When a drive tray's latch lets go, its handle should swing out far enough for fingers to take it. This spring provides the push.

- It sits round a 3 mm pivot pin, in a nest in the handle that is 3.1 mm high. The nest's wall lies 2.8 mm from the pin's axis, and one leg bears on it.
- The other leg bears on a fixed wall, 5.4 mm behind the axis.
- The handle opens through 55°, which unwinds the spring.
- Moment: at least 10 N mm with the handle closed, and still some push at 55°. Keep it below 20 N mm, since the hand works against it on closing.
- The handle stays closed for months at a time, indoors.
- Quantity: 100,000 a year.

Height is the tight limit: 3.1 mm for the whole coil. Stainless 301 wire of 0.5, at a pitch of 0.55, makes about 4.4 turns once it is fitted, and stands 2.94 high.

The mean diameter is then 4.2. That leaves 3.7 inside for the 3 mm pin, and an outside radius of 2.35 within the nest's 2.8.

I fit the spring 72° wound. The legs bend too, and count as (8.7 + 9.2) / (3π × 4.2) = 0.45 of a turn, which makes 4.89. Closed, it gives 190,000 × 0.5⁴ × 1.26 / (64 × 4.2 × 4.89) = 11.4 N mm. At 55° open, 17° of winding remains, or about 2.7 N mm, so the handle is still pushed at the end of its swing. The closed stress is 32 × 11.4 / (π × 0.5³) = 930 MPa, which hard spring wire is chosen to carry.

Straight legs, about 8.7 and 9.2 long, reach the two walls.

With the handle closed, the legs stand 23° apart. Coiled to that shape, the spring would give no push at all. So the model shows it free, as the coiler makes it: legs 23 + 72 = 95° apart, and 4.24 turns at a mean diameter of 4.4. Its outside radius is then 2.45, which still goes into the nest's 2.8.

The model, in FreeCAD:

```python
"""Lever spring, free, as it is coiled: its legs stand 95° apart. With the handle closed it is 72° wound, and they stand 23° apart."""

from math import cos, pi, radians, sin

import FreeCAD as App
import Part
from FreeCAD import Vector

LEVER_X = -47.5
LEVER_Y = -16
LEVER_OPEN = 55
NOSE_YS = (-17, -12.8)
OPEN_STOP = [
    (
        LEVER_X - along * cos(radians(LEVER_OPEN)) + (NOSE_YS[1] - LEVER_Y) * sin(radians(LEVER_OPEN)),
        LEVER_Y + along * sin(radians(LEVER_OPEN)) + (NOSE_YS[1] - LEVER_Y) * cos(radians(LEVER_OPEN)),
    )
    for along in (12, 4.3)
]
POST_Y = OPEN_STOP[1][1]
# As fitted, with the handle closed
LEVER_SPRING = dict(wire=0.5, radius=2.1, pitch=0.55, coils=4)
LEVER_LEGS = (3, 20)
LEVER_PRELOAD = 72  # degrees wound from free
NEST_R = 2.8


def leg(reach, angle, wire, radius, **_):
    """The length at which a leg, at that angle to a wall, touches the wall."""
    return (reach - (radius + wire / 2) * cos(radians(angle))) / sin(radians(angle))


LEVER_SPRING_FORM = dict(LEVER_SPRING, turn=180 - sum(LEVER_LEGS), first=leg(NEST_R, LEVER_LEGS[0], **LEVER_SPRING),
                         last=leg(POST_Y - LEVER_Y, LEVER_LEGS[1], **LEVER_SPRING))


def torsion_spring(wire, radius, pitch, coils, turn, first, last):
    helix = Part.makeHelix(pitch, pitch * (coils + turn / 360), radius)
    section = Part.Circle(Vector(radius, 0, 0), Vector(0, 2 * pi * radius, pitch), wire / 2)
    coil = helix.makePipeShell([Part.Wire(section.toShape())], True, True)

    ends = [face for face in coil.Faces if isinstance(face.Surface, Part.Plane)]
    start, end = sorted(ends, key=lambda face: face.CenterOfMass.z)
    first_leg = start.extrude(Vector(0, -first, 0))
    last_leg = end.extrude(Vector(-sin(radians(turn)), cos(radians(turn)), 0) * last)
    return coil.fuse(first_leg).fuse(last_leg)


def unwound(form, angle):
    """The same length of wire, let go by that angle: fewer turns, on a larger radius."""
    turns = form["coils"] + form["turn"] / 360
    return dict(form, turn=form["turn"] - angle, radius=form["radius"] * turns / (turns - angle / 360))


result = torsion_spring(**unwound(LEVER_SPRING_FORM, LEVER_PRELOAD))
Part.show(result)
```
